Mecanum wheels on a toy car carry free rollers, each made of two halves back to back on a fixed 2 mm steel pin. This is the hard inside of one half. Measured along the pin from the roller's middle, the other half begins at once on the far side, and the wheel's flange has its bearing face at 17.8 mm. A TPE tread 0.8 mm thick will be moulded over the piece; its running surface has a radius of 6.8 mm at 0.2 mm, 6.32 at 8 and 4.9 at 16. The floor presses anywhere on it with 14.5 N under a child's hand and up to 100 N in a landing. It runs dry, in household dust. Each car takes 80, so 8,000,000 are needed a year.

At eight million a year the piece must drop out of a plain two-plate mould. A cup open at its wide end does so, and cools faster than a solid piece.

PP is cheap, bonds to a suitable TPE in the mould and turns on steel without grease. The bore is 2.2 mm, so dust doesn't jam it on the pin.

The wall is only 0.75 mm, so four ribs carry it on the sleeve round the pin. An end plate closes the narrow end and stiffens it where the roller is slimmest. The open cup also lets a mandrel fill the hollows while the tread is moulded on.

A 7.5 mm collar runs on past the tread to 17.6 mm. It leaves 0.2 mm to the flange, and it, not the soft tread, takes the end thrust.

CAD program (FreeCAD, mm):

```python
"""Roller core. A cup, open toward the middle of the roller; ribs carry its wall on the sleeve for the pin."""

import math
import FreeCAD as App
import Part
from FreeCAD import Vector

ROLLER_R, ROLLER_END_R, ROLLER_MID_R = 6.8, 4.9, 6.32  # the arc that keeps the wheel round
ROLLER_GAP, TREAD_END, CORE_END = 0.2, 16, 17.6  # along the pin, from its middle
TREAD_WALL, CORE_WALL, CORE_COLLAR_D = 0.8, 0.75, 7.5
CORE_RIBS, CORE_FLOOR = 4, 15.2
PIN_BORE = 2.2


def post(x, y, z0, z1, d, draft):
    """A round boss or core pin, d across at z0 and narrowing toward z1."""
    h = abs(z1 - z0)
    return Part.makeCone(d / 2, d / 2 - h * math.tan(math.radians(draft)), h, Vector(x, y, z0), Vector(0, 0, z1 - z0))


def pad(xs, ys, z0, z1, draft):
    """A block or pocket that spans xs and ys at z0 and narrows toward z1."""
    def plan(z, inset):
        x0, x1 = xs[0] + inset, xs[1] - inset
        y0, y1 = ys[0] + inset, ys[1] - inset
        return Part.makePolygon([Vector(x0, y0, z), Vector(x1, y0, z), Vector(x1, y1, z), Vector(x0, y1, z), Vector(x0, y0, z)])

    return Part.makeLoft([plan(z0, 0), plan(z1, abs(z1 - z0) * math.tan(math.radians(draft)))], True, True)


def around(middle, half):
    return middle - half, middle + half


def turned(points):
    """A half section of (radius, z), revolved about z."""
    outline = Part.makePolygon([Vector(r, 0, z) for r, z in points + points[:1]])
    return Part.Face(outline).revolve(Vector(0, 0, 0), Vector(0, 0, 1), 360)


def bore(d, z0, z1, lead=0.25):
    """A hole along z with a lead-in at each end."""
    return turned([(0, z0), (d / 2 + lead, z0), (d / 2, z0 + lead), (d / 2, z1 - lead), (d / 2 + lead, z1), (0, z1)])


def roller_arc(under):
    """Start, middle and end of a half roller's outline, so far under its tread."""
    return [(ROLLER_R - under, ROLLER_GAP), (ROLLER_MID_R - under, TREAD_END / 2), (ROLLER_END_R - under, TREAD_END)]


def roller_barrel(under):
    """Half a roller as a solid, so much thinner than its tread."""
    wide, middle, narrow = [Vector(r, 0, z) for r, z in roller_arc(under)]
    top, bottom = Vector(0, 0, TREAD_END), Vector(0, 0, ROLLER_GAP)
    outline = Part.Wire([
        Part.Arc(wide, middle, narrow).toShape(),
        Part.LineSegment(narrow, top).toShape(),
        Part.LineSegment(top, bottom).toShape(),
        Part.LineSegment(bottom, wide).toShape(),
    ])
    return Part.Face(outline).revolve(Vector(0, 0, 0), Vector(0, 0, 1), 360)


def roller_core_envelope():
    r = CORE_COLLAR_D / 2
    collar = turned([(0, TREAD_END), (r, TREAD_END), (r, CORE_END - 0.4), (r - 0.4, CORE_END), (0, CORE_END)])
    return roller_barrel(TREAD_WALL).fuse(collar).removeSplitter()


def roller_core_hollow():
    """The room between the wall, the sleeve, the end plate and the ribs."""
    hollow = roller_barrel(TREAD_WALL + CORE_WALL).common(Part.makeCylinder(ROLLER_R, CORE_FLOOR))
    hollow = hollow.cut(post(0, 0, CORE_FLOOR, ROLLER_GAP, PIN_BORE + 2 * CORE_WALL + 0.3, 0.6))
    rib = pad((PIN_BORE / 2, ROLLER_R), around(0, CORE_WALL / 2 + 0.12), CORE_FLOOR, ROLLER_GAP, draft=0.55)
    for i in range(CORE_RIBS):
        hollow = hollow.cut(rib.rotated(Vector(0, 0, 0), Vector(0, 0, 1), i * 360 / CORE_RIBS))
    return hollow


core = roller_core_envelope()
core = core.cut(roller_core_hollow()).cut(bore(PIN_BORE, ROLLER_GAP, CORE_END, 0.2))

result = core.removeSplitter()
Part.show(result)
```
